This conductor carries 1,000 A past a drive module at 105 °C, losing at most 15 W, and holds eight clinch studs whose heads, 15.7 and 12.5 mm across, pull on its rear face with 19.5 kN (M10) and 12.5 kN (M8). From the centre of its four M8 support screws, at x ±97.5, y ±17.5 and needing ±3 mm along x, the M10 studs lie at x ±122.5, y ±15 and the M8 studs at x -65.5, -20.5, 24.5 and 69.5, y 18; links 60 mm wide lap 30 mm, centred on the M10 studs. Each stud sinks a ring and eight tapered ribs into the rear face, followed by a neck to be filled: for M10, ring 11, ribs 1.4 wide and 15.7 to 14.5 across, 1.6 deep, neck 9 x 2 long; for M8, 8.8, 1.1, 12.5 to 11.5, 1.3 and 7.2 x 1.6; 3,000 a year.

The link laps set the outline: 245 + 30 = 275 mm long and 60 mm wide, which leaves 1.5 diameters beside every stud. In copper, 10 mm of thickness gives 10.5 µΩ at 105 °C, or about 12.5 W with skin effect, holes and slots. The stud heads bear with up to 174 MPa, so the copper is half hard.

I saw it from drawn flat bar, whose faces need no machining. At 3,000 a year a press tool pays: one stroke cuts the four corners and the four 15 x 10 slots, which give an M8 screw 3.5 mm each way. With screws at x ±97.5, the links would leave only 1 mm of the 3 mm needed: they end at x ±107.5, while the 18 mm washer of a screw 3 mm off centre would reach 109.5, so a link would ride up on it and not lie flat on the bar. The slots therefore lie 3 mm further in, at x ±94.5, which leaves 1 mm clear, and still room for lugs 25 mm wide on the M8 studs. I ask the designer of the cabinet, whose insulators take the support screws, to move all four 3 mm inwards to match; left at x ±97.5, they would have only 0.5 mm outwards in these slots. Tumbling rounds the edges by 0.3 mm.

The stud holes are drilled afterwards, 10.05 and 8.05 mm, so that their rear edges stay sharp; only the front is countersunk. Tin protects the contact faces. Clinching then forms the ring and rib seats and pushes copper into the necks, which keeps the studs from turning or dropping out. The M8 row lies 12 mm from the edge, so the anvil must back that edge.

The model, in CadQuery:

```python
"""Bar. The bar as clinched: the studs' rings and ribs sink in and drive copper into their necks."""

import cadquery as cq

LENGTH, WIDTH, THICKNESS = 275, 60, 10
CORNER = 5
EDGE_BREAK = 0.3  # rounded by tumbling; countersunk at the stud holes
END_INSET, END_PITCH = 15, 30
TAP_FIRST, TAP_PITCH, TAP_COUNT = 72, 45, 4  # from the left end; the row lies 2 right of the middle
TAP_INSET = 12  # under the stud's 12.7 for a free edge, so the clinching anvil backs this edge
SLOT_LENGTH, SLOT_WIDTH = 15, 10  # for M8 screws with DIN 6796 washers, 3.5 of travel each way
SLOT_INSET, SLOT_PITCH = 43, 35  # 3 off centre, the screws' washers of 18 still clear the links by 1
HOLE_PLAY = 0.05
END_STUD = dict(d=10, pitch=1.5, length=35, point=1.1)  # two pitches stand out over a link of 12
TAP_STUD = dict(d=8, pitch=1.25, length=25, point=0.6)  # two pitches over a lug's palm of 4, one over 5.5
END_HEAD = dict(d=15.7, height=2.3, sunk=1.6, rib_width=1.4, rib_taper=0.6, ring_d=11, neck_d=9, neck_length=2)
TAP_HEAD = dict(d=12.5, height=1.8, sunk=1.3, rib_width=1.1, rib_taper=0.5, ring_d=8.8, neck_d=7.2, neck_length=1.6)
RIBS = 8
HEAD_ROUND = 0.5
END_HOLES = [(i * (LENGTH / 2 - END_INSET), j * END_PITCH / 2) for i in (-1, 1) for j in (1, -1)]
TAP_HOLES = [(TAP_FIRST + i * TAP_PITCH - LENGTH / 2, WIDTH / 2 - TAP_INSET) for i in range(TAP_COUNT)]
SLOTS = [(i * (LENGTH / 2 - SLOT_INSET), j * SLOT_PITCH / 2) for i in (-1, 1) for j in (1, -1)]


def make_bar_blank():
    """The bar before the studs go in; its rear face lies on z = 0."""
    bar = (
        cq.Workplane("XY")
        .box(LENGTH, WIDTH, THICKNESS, centered=(True, True, False))
        .edges("|Z")
        .chamfer(CORNER)
    )
    slots = cq.Workplane("XY").pushPoints(SLOTS).slot2D(SLOT_LENGTH, SLOT_WIDTH).extrude(THICKNESS)
    bar = bar.cut(slots).faces("|Z").edges().fillet(EDGE_BREAK)
    for holes, stud in ((END_HOLES, END_STUD), (TAP_HOLES, TAP_STUD)):  # clinch holes, sharp behind
        diameter = stud["d"] + HOLE_PLAY
        bar = (
            bar.faces(">Z")
            .workplane(origin=(0, 0, THICKNESS))
            .pushPoints(holes)
            .cskHole(diameter, diameter + 2 * EDGE_BREAK, 90)
        )
    return bar


def clinch_stud(size, head):
    """The head bears on z = 0, the shank points up."""
    neck_end = head["sunk"] + head["neck_length"]
    rib = cq.Workplane("XY").box(head["d"], head["rib_width"], head["sunk"], centered=(True, True, False))
    ribs = rib
    for i in range(1, RIBS // 2):
        ribs = ribs.union(rib.rotate((0, 0, 0), (0, 0, 1), i * 360 / RIBS))
    cone = cq.Solid.makeCone(head["d"] / 2, head["d"] / 2 - head["rib_taper"], head["sunk"])
    return (
        ribs.intersect(cq.Workplane(obj=cone))
        .union(cq.Workplane("XY").circle(head["ring_d"] / 2).extrude(head["sunk"]))
        .union(cq.Workplane("XY").circle(head["d"] / 2).extrude(-head["height"]))
        .union(cq.Workplane("XY").circle(head["neck_d"] / 2).extrude(neck_end))
        .union(cq.Workplane("XY", origin=(0, 0, neck_end)).circle(size["d"] / 2).extrude(size["length"] - neck_end))
        .faces(">Z")
        .edges()
        .chamfer(size["point"])
        .faces("<Z")
        .edges()
        .fillet(HEAD_ROUND)
    )


def make_end_stud():
    return clinch_stud(END_STUD, END_HEAD)


def make_tap_stud():
    return clinch_stud(TAP_STUD, TAP_HEAD)


bar = make_bar_blank()
seats = [(END_HOLES, END_STUD, END_HEAD, make_end_stud()), (TAP_HOLES, TAP_STUD, TAP_HEAD, make_tap_stud())]
# Half of the displaced copper fills the neck; the slight swell that the rest leaves is drawn flat
for holes, size, head, stud in seats:
    bar = bar.union(
        cq.Workplane("XY")
        .pushPoints(holes)
        .circle((size["d"] + HOLE_PLAY) / 2)
        .extrude(head["sunk"] + head["neck_length"])
    )
    for x, y in holes:
        bar = bar.cut(stud.translate((x, y, 0)))

result = bar
```
